This is the folding body of a vacuum suction cup, between an arm's connector and a soft sealing lip. Heights (z) are from the work plane, cup relaxed; r is radius, in mm.

- Connector: 18 mm shoulder at z 18. Below it: pilot ø8.0, 1.8 long; stem ø6.9; head ø8.0, from 5.5 to 7.0 below the shoulder; 5 mm air bore, not to be throttled. Pushed in by hand, airtight.
- Lip joint, r/z: 10.75/5.3, 10.15/4.01, 12.93/2.66, 12.5/1.59; middle corners rounded 0.8 and 0.5.
- The lip's underside meets the joint rising inward at 22°. Its eight air ways, evenly spaced, 0.3 deep and 0.8 wide at the floor, must continue to the inside.
- Lip bumps at r 14.3, tops at z 3.5, receive the fold.
- Shorten 9.5 mm under vacuum, spring back, tilt 12°.
- Carry 39.5 N at -0.7 bar.
- 10 to 45 °C, no silicone; 20,000 a year.

The wall must be hinge and return spring at once, so I use polyurethane rubber of 70 Shore A, dosed into a hot mould and pressed.

A 6.5 mm throat stretches 6% over the stem and seals; a 10.4 mm recess behind it catches the head. The neck's foot stands at z 9.7, so it stops the cup 0.2 mm past the stroke. Four notches in it give 21.4 mm² of air passage, against 19.6 mm² for the bore.

One outer fold suffices. Its bead, 1.8 mm thick and 30.4 mm across, keeps it round and comes down on the bumps. The upper cone is 1.5 mm thick; the lower starts near 0.9 mm at the waist and thickens outward. A pocket round the foot takes the folded waist; between it and the neck's outer blend the wall thins to 0.86 mm, its thinnest place.

Side splits form the outer groove. The 24.8 mm chamber must strip over its core through a 17.4 mm bore, a 42% stretch that this rubber takes once, when cured.

The part in CadQuery (millimetres):

```python
"""Bellows."""

from math import cos, radians, sin, tan
import cadquery as cq

HEIGHT = 18.0
STROKE = 9.5
NECK_D = 18.4
NECK_DRAFT = 1
NECK_BLEND_R = 2.0
EDGE_BREAK = 0.1
MOUTH_D = 8.3
MOUTH_DEPTH = 2.0
LEDGE_R = 0.2
THROAT_D = 6.5  # grips and seals on the stem
THROAT_EDGE_R = 0.3
THROAT_END = 6.0  # below the top
THROAT_RELIEF = 1.3  # chamfer at its foot, so that a dry stem's head doesn't drag the edge along but snaps past it
RECESS_D = 10.4  # the stem's head catches in here, behind the throat
RECESS_DRAFT = 2
RECESS_R = 0.5
BOSS_D = 14.0  # the neck's foot, which shields the stem's head and sinks into the waist
BOSS_DRAFT = 5
OVERTRAVEL = 0.2  # this far past the stroke the foot lands on the work, so that a push can't crush the walls
VENTS = 4  # notches in the foot; together they exceed the clear bore
VENT_WIDTH = 3.2
VENT_DEPTH = 1.7
UPPER_SLOPE = 30
FOLD_D = 30.4
FOLD_Z = 9.5
BEAD_R = 0.9
WAIST_D = 21.5
WAIST_Z = 5.3
WAIST_R = 1.1
LOWER_SLOPE = 40
LOWER_WALL = 0.9  # above the waist
LOWER_INNER_SLOPE = 50  # the lower cone thickens toward the fold
UPPER_WALL = 1.5
FOLD_INNER_R = 0.8
POCKET_D = 20.3  # here the upper wall turns up into a pocket round the neck's foot: room for the folded waist
POCKET_SLOPE = 55
POCKET_BLEND_R = 2.0
POCKET_R = 0.5
WAIST_BORE_D = 17.4
WAIST_INNER_R = 1.2
SCARF_ANGLE = 25  # between the bond and the waist's outside
SCARF_R = 0.8
COVER = 0.8  # soft layer on the collar's back
COLLAR_D = 25.0
COLLAR_EDGE_R = 0.5
COLLAR_ROOT_R = 0.6
LIP_SLOPE = 26
LIP_UNDER_SLOPE = 22
HEEL_D = 27.4  # on the lip, outside this part: where its sloping underside ends
HEEL_Z = 1.1
AIRWAY_WIDTH = 0.8
AIRWAY_DEPTH = 0.3  # from the waist's bore to the heel
AIRWAY_DRAFT = 30
BUMPS = 8  # evenly spaced


def step(point, angle, length):
    """The (r, z) that lies `length` from a point, `angle` degrees above the outward radius."""
    return point[0] + length * cos(radians(angle)), point[1] + length * sin(radians(angle))


def meet(a, angle_a, b, angle_b):
    """The corner of two lines, each given by a point and an angle."""
    across = (b[0] - a[0]) * sin(radians(angle_b)) - (b[1] - a[1]) * cos(radians(angle_b))
    return step(a, angle_a, across / sin(radians(angle_b - angle_a)))


def round_off(section, radius, *corners):
    """Fillets the given corners of the sketch."""
    for corner in corners:
        section.reset().vertices(cq.selectors.NearestToPointSelector((*corner, 0))).fillet(radius)


SEAM = (WAIST_D / 2, WAIST_Z)
WAIST_CENTRE = (WAIST_D / 2 + WAIST_R, WAIST_Z)
WAIST_TOP = step(WAIST_CENTRE, 90 + LOWER_SLOPE, WAIST_R)
WAIST_FOOT = step(WAIST_CENTRE, -90 - LIP_SLOPE, WAIST_R)
HEEL = (HEEL_D / 2, HEEL_Z)
COLLAR_EDGE = meet(HEEL, -LIP_UNDER_SLOPE, (COLLAR_D / 2, 0), 90)
COLLAR_BACK = step(WAIST_FOOT, -90 - LIP_SLOPE, COVER)
COLLAR_TOP = meet(COLLAR_BACK, -LIP_SLOPE, COLLAR_EDGE, 90 - LIP_UNDER_SLOPE)
SCARF_FOOT = meet(COLLAR_BACK, -LIP_SLOPE, SEAM, 90 - SCARF_ANGLE)


def airway_run():
    """The room of one air way from the heel up the sloping underside, over the bond and out into the waist's bore."""
    inward = step((0, 0), 180 - LIP_UNDER_SLOPE, (HEEL_D - WAIST_BORE_D) / 2 + WAIST_INNER_R)
    top = AIRWAY_WIDTH / 2
    foot = top + 2 * AIRWAY_DEPTH * tan(radians(AIRWAY_DRAFT))
    profile = (
        cq.Workplane("YZ", origin=(HEEL_D / 2, 0, HEEL_Z))
        .moveTo(-foot, -AIRWAY_DEPTH)
        .lineTo(foot, -AIRWAY_DEPTH)
        .lineTo(top, AIRWAY_DEPTH)
        .lineTo(-top, AIRWAY_DEPTH)
        .close()
    )
    return cq.Solid.extrudeLinear(profile.val(), [], cq.Vector(inward[0], 0, inward[1]))


# Outside, from the top ring down to the waist
top_edge = (NECK_D / 2, HEIGHT)
crease = (FOLD_D / 2 - BEAD_R, FOLD_Z + BEAD_R)
neck_foot = meet(top_edge, NECK_DRAFT - 90, crease, -UPPER_SLOPE)
bead_foot = (FOLD_D / 2 - BEAD_R, FOLD_Z - BEAD_R)
under_bead = meet(WAIST_TOP, LOWER_SLOPE, bead_foot, 0)

# Inside, from the collar up to the neck's foot
collar_root = meet(HEEL, -LIP_UNDER_SLOPE, (WAIST_BORE_D / 2, 0), 90)
lower_inside = step(WAIST_TOP, 90 + LOWER_SLOPE, LOWER_WALL)
upper_inside = step(crease, -90 - UPPER_SLOPE, UPPER_WALL)
waist_inside = meet(lower_inside, LOWER_INNER_SLOPE, collar_root, 90)
fold_inside = meet(lower_inside, LOWER_INNER_SLOPE, upper_inside, -UPPER_SLOPE)
pocket_edge = meet(upper_inside, -UPPER_SLOPE, (POCKET_D / 2, 0), 90)
boss_edge = (BOSS_D / 2, STROKE + OVERTRAVEL)
boss_root = meet(pocket_edge, -POCKET_SLOPE, boss_edge, 90 - BOSS_DRAFT)

# Bore in three stages: recess, throat and mouth
recess_corner = (RECESS_D / 2, HEIGHT - THROAT_END)
recess_edge = meet(recess_corner, RECESS_DRAFT - 90, boss_edge, 0)
relief_edge = (THROAT_D / 2 + THROAT_RELIEF, HEIGHT - THROAT_END)
throat_foot = (THROAT_D / 2, HEIGHT - THROAT_END + THROAT_RELIEF)
throat_edge = (THROAT_D / 2, HEIGHT - MOUTH_DEPTH)
ledge_corner = (MOUTH_D / 2, HEIGHT - MOUTH_DEPTH)
mouth_edge = (MOUTH_D / 2, HEIGHT)

outline = (
    cq.Workplane("XY")
    .moveTo(*top_edge)
    .lineTo(*neck_foot)
    .lineTo(*crease)
    .threePointArc((FOLD_D / 2, FOLD_Z), bead_foot)
    .lineTo(*under_bead)
    .lineTo(*WAIST_TOP)
    .threePointArc(step(WAIST_CENTRE, 135 + LOWER_SLOPE / 2, WAIST_R), SEAM)
)
for corner in (SCARF_FOOT, COLLAR_TOP, COLLAR_EDGE, collar_root, waist_inside, fold_inside, pocket_edge, boss_root,
               boss_edge, recess_edge, recess_corner, relief_edge, throat_foot, throat_edge, ledge_corner, mouth_edge):
    outline = outline.lineTo(*corner)

section = cq.Sketch().face(outline.close().val())
round_off(section, NECK_BLEND_R, neck_foot)
round_off(section, SCARF_R, SCARF_FOOT)
round_off(section, COLLAR_EDGE_R, COLLAR_TOP)
round_off(section, COLLAR_ROOT_R, collar_root)
round_off(section, WAIST_INNER_R, waist_inside)
round_off(section, FOLD_INNER_R, fold_inside)
round_off(section, POCKET_BLEND_R, pocket_edge)
round_off(section, POCKET_R, boss_root)
round_off(section, RECESS_R, boss_edge, recess_edge, recess_corner)
round_off(section, THROAT_EDGE_R, throat_edge)
round_off(section, LEDGE_R, ledge_corner)

bellows = (
    cq.Workplane("XZ")
    .placeSketch(section.reset())
    .revolve(360, (0, 0, 0), (0, 1, 0))
    .faces(">Z")
    .edges()
    .chamfer(EDGE_BREAK)
)

# Air notches across the neck's foot
notches = (
    cq.Workplane("XY", origin=(0, 0, boss_edge[1]))
    .polarArray((RECESS_D + BOSS_D) / 4, 0, 360, VENTS)
    .rect((BOSS_D - RECESS_D) / 2 + 2 * RECESS_R, VENT_WIDTH)
    .extrude(VENT_DEPTH, taper=RECESS_DRAFT)
)
bellows = bellows.cut(notches)

# Air ways under the collar, which lies flat on the work and would else seal there
airway = cq.Workplane(obj=airway_run())
for i in range(BUMPS):
    bellows = bellows.cut(airway.rotate((0, 0, 0), (0, 0, 1), i * 360 / BUMPS))

result = bellows
```
